This part closes the underside of a quadcopter's body, keeps the battery in place and holds a sensor that looks down. Datum: on its top face, midway between the body's four posts, z up.

The hub above takes 2.5 × 10 mm countersunk screws at (±28.5, 3), at least 7 mm deep. Two pairs of 7 mm square posts stand on the top face at (±36.5, ±12.5), with pilot holes 11 mm deep for 2.5 × 20 mm screws from below.

Packs are up to 62 × 22 mm in plan, stand 31 mm high and weigh 60 g. A strap round pack and hub carries their weight; it runs down the hub's sides at y = ±15.3. A 1 mm pad lies between pack and tray.

The sensor board, 12 × 36 × 1 mm, is centred on x = -48.5, with holes at (-45.2, ±14.8) for 2.2 × 8 mm screws. Its lens reaches 2.5 mm below the board and needs a clear view down. Its wires rise from the board's top near (-51, 15).

Five a year, for dry use.

The strap carries the pack, so the tray only has to stop it sliding or tipping. A 63 × 23 mm pocket takes the largest pack with 0.5 mm to spare on each side. Four ribs and two end stops form it, with 1.2 mm chamfers to lead the pack in.

The top plate is 2.4 mm thick, which leaves 7.6 mm of screw for the hub. The corners are solid to the full 11 mm depth. The long screws pass through them and still reach 8.4 mm into the posts.

A 4 mm shelf at the -x end carries the sensor on bosses that reach 8.4 mm below the top face. The lens then ends 11.9 mm down, just below the tray's edge, so the tray stays out of its view. A notch in the shelf's corner passes the wires.

I print it in PETG on its top face. Walls, ribs and shelf then grow upward without support.

The part in CadQuery (millimetres):

```python
"""Battery tray. Open underneath; its top face lies on z = 0."""

import math
import cadquery as cq

WALL = 1.6
CSK_HEAD = 5
CSK_CLEAR = 2.8
CSK_PROUD = 0.6
PAN_PILOT = 1.8
BODY_L, BODY_W, SIDE_W = 80, 32, 30.6
POST = 7
POST_X, POST_Y = (BODY_L - POST) / 2, (BODY_W - POST) / 2
TRAY_SCREWS = [(-28.5, 3), (28.5, 3)]  # to one side, so that the hub fits one way only
BOSS_D = 5  # above the sensor board
TRAY_H, TRAY_T = 11, 2.4
TRAY_RIB_X, TRAY_RIB_W, TRAY_STOP_H, TRAY_STOP_T, TRAY_LEAD_IN = 20, 5, 7, 2.4, 1.2  # ribs and stops round the battery
POCKET_L, POCKET_W = 63, 23  # for a pack up to 62 x 22
SHELF_L, SHELF_W, SHELF_T, SHELF_NOTCH = 13, 35, 4, (7, 5)
FLOW_X = -48.5
FLOW_BOSS_H = 4.4
FLOW_HOLES = [(3.3, -14.8), (3.3, 14.8)]
POST_PLACES = [(sx * POST_X, sy * POST_Y) for sx in (-1, 1) for sy in (-1, 1)]
FLOW_PLACES = [(FLOW_X + x, y) for x, y in FLOW_HOLES]
CSK_SEAT = CSK_HEAD - 2 * CSK_PROUD  # countersink under a head that stands proud

plate = cq.Workplane("XY").rect(BODY_L, SIDE_W).extrude(-TRAY_T)
shelf = (
    cq.Workplane("XY")
    .moveTo(-(BODY_L + SHELF_L) / 2, 0)
    .rect(SHELF_L, SHELF_W)
    .extrude(-SHELF_T)
    .moveTo(-BODY_L / 2 - SHELF_L, SHELF_W / 2 - SHELF_NOTCH[1])
    .rect(*SHELF_NOTCH, centered=False)  # way for the sensor's wires
    .cutBlind(-SHELF_T)
)
walls = (
    cq.Workplane("XY")
    .rect(BODY_L, SIDE_W)
    .rect(BODY_L - 2 * WALL, SIDE_W - 2 * WALL)
    .extrude(-TRAY_H)
    .pushPoints([(-TRAY_RIB_X, 0), (TRAY_RIB_X, 0)])
    .rect(TRAY_RIB_W, SIDE_W)  # ribs that keep the battery upright
    .extrude(-TRAY_H)
    .cut(cq.Workplane("XY").rect(POCKET_L, POCKET_W).extrude(-TRAY_H))
)
posts = cq.Workplane("XY").pushPoints(POST_PLACES).rect(POST, POST).extrude(-TRAY_H)
stop_x = (POCKET_L + TRAY_STOP_T) / 2
stops = (
    cq.Workplane("XY")
    .pushPoints([(-stop_x, 0), (stop_x, 0)])
    .rect(TRAY_STOP_T, SIDE_W)  # end stops, from wall to wall
    .extrude(-TRAY_STOP_H)
)
tray = plate.union(shelf).union(walls).union(posts).union(stops)

rib_edges = tray.edges("|X").filter(
    lambda e: math.isclose(e.Center().z, -TRAY_H) and math.isclose(abs(e.Center().y), POCKET_W / 2)
)
stop_edges = tray.edges("|Y").filter(
    lambda e: math.isclose(e.Center().z, -TRAY_STOP_H) and math.isclose(abs(e.Center().x), POCKET_L / 2)
)
tray = tray.newObject(rib_edges.vals() + stop_edges.vals()).chamfer(TRAY_LEAD_IN)

tray = (
    tray.copyWorkplane(cq.Workplane("XY"))
    .pushPoints(FLOW_PLACES)
    .circle(BOSS_D / 2)
    .extrude(-(SHELF_T + FLOW_BOSS_H))
    .pushPoints(FLOW_PLACES)
    .hole(PAN_PILOT)
)
tray = (
    tray.copyWorkplane(cq.Workplane("back", origin=(0, 0, -TRAY_H)))
    .pushPoints(POST_PLACES)
    .cskHole(CSK_CLEAR, CSK_SEAT, 90)
)
tray = (
    tray.copyWorkplane(cq.Workplane("back", origin=(0, 0, -TRAY_T)))
    .pushPoints(TRAY_SCREWS)
    .cskHole(CSK_CLEAR, CSK_HEAD, 90, depth=TRAY_T)
)

result = tray
```
